A robot's wrist bends 120° up and down, and at either end of that swing its nose needs a cushion just past the limit, before metal meets metal. The cushion sits on a flat upright lid, 68 mm wide, 77 mm behind the bend axis; screw heads on the lid begin 42 mm above and below the axis, and the nose is a cylinder 76 mm across between 45 and 71 mm from the axis. The drive can press with 51 N m, flour dust and splashes reach the place, and with one cushion above and one below, 800 are needed a year.

The nose arrives at a slant, so a flat block would take it on one edge. I give the cushion a slope at 121.4°, along which the nose lies down. The slope runs from 20 mm thick, 20 mm off the axis's level, to 7.8 mm thick at 40 mm. It meets the nose between 47 and 70 mm from the bend axis, where the nose is cylindrical. At 120° the gap is still 1.5 mm.

The section is the same all along, so it can be extruded in NBR as bevelled strip and cut to 50 mm lengths, one shape for both places. The glued back reaches from 14 to 40 mm off the level and stops 2 mm short of the screw heads.

At a lever of about 59 mm the drive presses with 51 / 0.059 = 860 N. How much of a fast overrun the rubber takes is to be tested.

The model, in CadQuery:

```python
"""Wrist bumper, as it sits above the bend axis. x = 0 is the lid's face, 77 mm behind that axis, and z = 0 is the axis's level."""

import cadquery as cq

WEDGE_LONG = 50
WEDGE_SECTION = [(0, 14), (20, 14), (20, 20), (7.8, 40), (0, 40)]  # its slope lies along the nose just past the bend's limit of 120 degrees

bumper = cq.Workplane("XZ").polyline(WEDGE_SECTION).close().extrude(WEDGE_LONG / 2, both=True)

result = bumper
```
